- Welding wire leaves a spool on the side of a robot's base; this part holds the mouth of the conduit that takes it on.
- Datum: the point where the spool's axis meets the outer face of a 6 mm steel wall.
- The wire's mean line runs horizontally, parallel to the wall, 71.5 mm out from it and 88 mm below the axis.
- The part stands 195 mm to the side of the axis. Spools measure up to 300 mm.
- Conduit: 8 mm outside. It must be released with one hand tool when it is renewed.
- Pull along the wire: up to 10 N. The wall can be reached from behind during assembly.
- 60 a year.

A plain round post is enough: 10 N at 71.5 mm is only 0.7 N m. I saw 90 mm off a 20 mm S235 bar, drill and tap it, and paint it.

The hole for the conduit crosses the post 71.5 mm from the wall, on the wire's mean line, so the wire enters nearly straight. At 8.5 mm it lets the conduit slide, and leaves 5.75 mm of steel on either side.

An M6 thread comes down from the free end to this hole. A set screw in it clamps the conduit, and one hex key frees it. The other end has an M6 thread 14 mm deep; a screw through the wall holds the post there. At 195 mm to the side and 88 mm down, the post clears a 300 mm spool by about 54 mm.

The model, in FreeCAD:

```python
"""Conduit post. The origin is the middle of its foot, on the wall's outer face, 195 mm to the side of the spool's axis and 88 mm below it; z points out from the wall, and the wire runs along y."""

import FreeCAD as App
import Part
from FreeCAD import Vector

POST_D = 20
SPOOL_W = 103
SPOOL_OFF = 20
CONDUIT_D = 8
CONDUIT_OUT = SPOOL_OFF + SPOOL_W / 2
CONDUIT_POST_L = 90
WAY = {"+x": (1, 0, 0), "-x": (-1, 0, 0), "+y": (0, 1, 0), "-y": (0, -1, 0), "+z": (0, 0, 1), "-z": (0, 0, -1)}
CENTRE = [(0, 0)]


def spots(way, level, points=CENTRE):
    """Places on the face at level that looks along way; each point gives the other two of x, y and z."""
    k = "xyz".index(way[1])
    return [Vector(*p[:k], level, *p[k:]) for p in points]


def holes(way, level, points, d, depth):
    """Holes into the face at level; a hole of a thread's own diameter is tapped."""
    inward = Vector(*WAY[way]) * -1
    return [Part.makeCylinder(d / 2, depth, p, inward) for p in spots(way, level, points)]


part = Part.makeCylinder(POST_D / 2, CONDUIT_POST_L)
cuts = holes("-y", -POST_D, [(0, CONDUIT_OUT)], CONDUIT_D + 0.5, 2 * POST_D)
cuts += holes("+z", CONDUIT_POST_L, CENTRE, 6, CONDUIT_POST_L - CONDUIT_OUT)
cuts += holes("-z", 0, CENTRE, 6, 14)
for c in cuts:
    part = part.cut(c)

result = part.removeSplitter()
Part.show(result)
```
